Design the piece that joins two chainrings to a bicycle's right crank. Datum: spindle axis, x along the crank arm, z toward the frame.

The crank offers a flat seat at z = 2 and a boss whose outline is a polygon through (±15, ±8.5), (0, ±18) and (±11, 0), rounded R4.5, R6 and R8. The boss is 0.025 mm larger than this all round, for a press fit, keeps its full outline up to z = 10.5 and has an R1.5 blend at its foot. M6 threads lie at x = -18.5 and 20.5 for button-head screws 10.5 mm across. The arm fills the room below z = 2 out to radius 30.5, widening to 32 at z = -1.

Ring bores have a radius of 38.5 mm. The outer ring seats at z = 0, facing outboard, and the middle ring at z = 4.5. Five 9.9 mm sleeves on a 94 mm circle, the first 36° from the arm, hold both. A third ring bolts on at z = 13 with M8 x 0.75 on a 58 mm circle.

Torque is 315 N·m; the chain pulls up to 5,190 N. It works in rain and salt. Yearly need: 10,000.

Five bolts need five arms, and 315 N·m has to pass from the boss to a 94 mm circle. I forge it in 7075-T6 with 3° of draft, heat-treat it, mill both sides and anodise.

The hub is 8.5 mm thick. Its hole follows the polygon without the boss's extra 0.025 mm, with a 1.6 mm chamfer that clears the R1.5 blend and leads the boss in; 6.9 mm of grip remains. The screws sit in counterbores with 6 mm of metal beneath them. A web nearly 24 mm wide between the two front arms carries the front one.

Each arm ends in a 4.5 mm tab, which keeps the rings apart without spacers. Shoulders of radius 38.45 on both sides centre the rings with 0.05 mm of play.

The arms step down from the crank's seat to the outer ring's at radius 33.5, where a sharp corner would concentrate the bending. An R3 blend fills it and starts at radius 30.5, clear of the arm. Five posts, tapped M8 x 0.75, rise to z = 13 for the third ring.

The part in FreeCAD (millimetres):

```python
"""Spider."""

import FreeCAD as App
import Part
from FreeCAD import Vector
from math import atan2, cos, radians, sin, sqrt, tan

PAD_TOP = 2
DRAFT = 3
LOBES = [(11, 0, 8), (15, 8.5, 4.5), (0, 18, 6)]  # a quarter of the hole for the lobed boss: corner and its radius
LOBE_BLEND = 1.5  # at the boss's foot
LOBE_CHAMFER = LOBE_BLEND + 0.1  # on the spider's hole: it clears that blend and leads the boss in
BOLTS, FIRST_BOLT = 5, 36
BCD, INNER_BCD = 94, 58  # compact five-bolt chainring standard
RING_BORE_R = 38.5
SPIDER_R, SPIDER_ARM_W, CROTCH_R = 54.5, 18, 15
BRIDGE_X, BRIDGE_BLEND = 30.5, 3
SPIDER_TOP, LEDGE, TAB_T = 10.5, 7.5, 4.5
SHOULDER_R = RING_BORE_R - 0.05
SHOULDER_H, POCKET_R = 1.5, 33.5
POCKET_BLEND = 3  # where the arms step down from the crank's seat to the outer ring's
POST_TOP, POST_R, POST_FLARE, POST_END_R = 13, 6, 16, 36
SPIDER_CROWN = [(POST_END_R, LEDGE), (POST_END_R - 2, POST_TOP + 2), (0, POST_TOP + 2)]
SCREWS = (-18.5, 20.5)
SCREW_HOLE, SCREW_CBORE, SCREW_SEAT = 6.6, 11.5, 8
SLEEVE_D = 10
BOLT_D = 8

Z_AXIS = Vector(0, 0, 1)


def lobes():
    corners = {(sx * x, sy * y): r for x, y, r in LOBES for sx in (1, -1) for sy in (1, -1)}
    points = [Vector(x, y, 0) for x, y in sorted(corners, key=lambda p: atan2(p[1], p[0]))]
    hole = Part.Face(Part.makePolygon(points + points[:1])).extrude(Vector(0, 0, POST_TOP))
    for (x, y), radius in corners.items():
        middle = Vector(x, y, POST_TOP / 2)
        hole = hole.makeFillet(radius, [e for e in hole.Edges if e.CenterOfMass.isEqual(middle, 0.01)])
    return hole


def on_arm(angle, along, across):
    """A point given along and across an arm that points at angle."""
    a = radians(angle)
    return Vector(along * cos(a) - across * sin(a), along * sin(a) + across * cos(a), 0)


def spider_arms(inset):
    """Outline of the five arms, their crotches rounded and one of them bridged."""
    step = 360 / BOLTS
    w = SPIDER_ARM_W / 2 - inset
    end_r = SPIDER_R - inset
    crotch_r = CROTCH_R + inset
    blend_r = BRIDGE_BLEND + inset
    root = (w + crotch_r) / tan(radians(step / 2))  # where an arm's side runs into the crotch
    crotch_x = (w + crotch_r) / sin(radians(step / 2))

    outline = []
    for i in range(BOLTS):
        angle = FIRST_BOLT + i * step
        right, left = on_arm(angle, end_r - w, -w), on_arm(angle, end_r - w, w)
        outline += [
            Part.LineSegment(on_arm(angle, root, -w), right),
            Part.Arc(right, on_arm(angle, end_r, 0), left),
            Part.LineSegment(left, on_arm(angle, root, w)),
        ]
        if i < BOLTS - 1:
            outline.append(
                Part.Arc(
                    on_arm(angle, root, w),
                    on_arm(angle + step / 2, crotch_x - crotch_r, 0),
                    on_arm(angle + step, root, -w),
                )
            )

    # the bridge closes the last crotch, on +x
    blend_x = BRIDGE_X + BRIDGE_BLEND
    blend_y = sqrt((CROTCH_R - BRIDGE_BLEND) ** 2 - (crotch_x - blend_x) ** 2)
    meet = atan2(blend_y, crotch_x - blend_x)  # where the blend runs into the crotch
    middle = (meet + radians(90 - step / 2)) / 2
    upper = [
        Vector(blend_x - blend_r, blend_y, 0),
        Vector(blend_x - blend_r * cos(meet / 2), blend_y + blend_r * sin(meet / 2), 0),
        Vector(crotch_x - crotch_r * cos(meet), crotch_r * sin(meet), 0),
        Vector(crotch_x - crotch_r * cos(middle), crotch_r * sin(middle), 0),
        on_arm(FIRST_BOLT, root, -w),
    ]
    lower = [Vector(p.x, -p.y, 0) for p in reversed(upper)]
    outline += [
        Part.Arc(*lower[:3]),
        Part.Arc(*lower[2:]),
        Part.LineSegment(lower[-1], upper[0]),
        Part.Arc(*upper[:3]),
        Part.Arc(*upper[2:]),
    ]
    return Part.Wire([curve.toShape() for curve in outline])


def post_foot(inset):
    """Outline of a post: round towards the hub, flared towards the rim."""
    flare = radians(POST_FLARE)
    radius = POST_R - inset
    centre = INNER_BCD / 2
    apex = centre - radius / sin(flare)
    half = (POST_END_R - apex) * tan(flare)
    x, y = centre - radius * sin(flare), radius * cos(flare)
    nose = Part.Arc(Vector(x, y, 0), Vector(centre - radius, 0, 0), Vector(x, -y, 0))
    sides = Part.makePolygon(
        [Vector(x, -y, 0), Vector(POST_END_R, -half, 0), Vector(POST_END_R, half, 0), Vector(x, y, 0)]
    )
    return Part.Wire([nose.toShape()] + sides.Edges)


def drafted(outline, z, height, taper):
    """Solid that narrows from the outline at z; a negative height goes down."""
    inset = abs(height) * tan(radians(taper))
    start = outline(0).translated(Vector(0, 0, z))
    end = outline(inset).translated(Vector(0, 0, z + height))
    return Part.makeLoft([start, end], True, True)


def spider_body():
    """Five drafted arms and their posts, within a turned profile."""
    lower = drafted(spider_arms, PAD_TOP, -(PAD_TOP + SHOULDER_H), DRAFT)
    body = drafted(spider_arms, PAD_TOP, SPIDER_TOP - PAD_TOP, DRAFT)
    body = body.makeFillet(0.6, [e for e in body.Edges if e.BoundBox.ZMin > SPIDER_TOP - 0.01])
    body = body.fuse(lower)

    post = drafted(post_foot, SPIDER_TOP - 1, POST_TOP - SPIDER_TOP + 1, 8)
    for i in range(BOLTS):
        body = body.fuse(post.rotated(Vector(0, 0, 0), Z_AXIS, FIRST_BOLT + i * 360 / BOLTS))

    blend_start = Vector(POCKET_R - POCKET_BLEND, 0, PAD_TOP)
    blend_end = Vector(POCKET_R, 0, PAD_TOP - POCKET_BLEND)
    blend_middle = Vector(
        POCKET_R - POCKET_BLEND + POCKET_BLEND * sin(radians(45)),
        0,
        PAD_TOP - POCKET_BLEND + POCKET_BLEND * cos(radians(45)),
    )
    points = [
        (POCKET_R, -SHOULDER_H),
        (SHOULDER_R, -SHOULDER_H),
        (SHOULDER_R, 0),
        (SPIDER_R + 1, 0),
        (SPIDER_R + 1, TAB_T),
        (SHOULDER_R, TAB_T),
        (SHOULDER_R, LEDGE),
    ] + SPIDER_CROWN + [(0, PAD_TOP)]
    sides = Part.makePolygon([blend_end] + [Vector(x, 0, z) for x, z in points] + [blend_start])
    blend = Part.Arc(blend_start, blend_middle, blend_end).toShape()
    profile = Part.Face(Part.Wire([blend] + sides.Edges)).revolve(Vector(0, 0, 0), Z_AXIS, 360)
    return body.common(profile)


def drill(diameter, x, y):
    return Part.makeCylinder(diameter / 2, POST_TOP + SHOULDER_H + 2, Vector(x, y, -SHOULDER_H - 1))


spider = spider_body().cut(lobes()).removeSplitter()
rim = [
    e
    for e in spider.Edges
    if abs(e.CenterOfMass.x) < 18 and abs(e.CenterOfMass.y) < 18 and abs(e.CenterOfMass.z - PAD_TOP) < 0.01
]
spider = spider.makeChamfer(LOBE_CHAMFER, rim)

holes = []
for i in range(BOLTS):
    angle = FIRST_BOLT + i * 360 / BOLTS
    sleeve = on_arm(angle, BCD / 2, 0)
    bolt = on_arm(angle, INNER_BCD / 2, 0)  # for a third ring
    holes += [drill(SLEEVE_D, sleeve.x, sleeve.y), drill(BOLT_D, bolt.x, bolt.y)]
for x in SCREWS:
    holes.append(drill(SCREW_HOLE, x, 0))
    holes.append(Part.makeCylinder(SCREW_CBORE / 2, POST_TOP - SCREW_SEAT, Vector(x, 0, SCREW_SEAT)))
for hole in holes:
    spider = spider.cut(hole)

result = spider
Part.show(result)
```
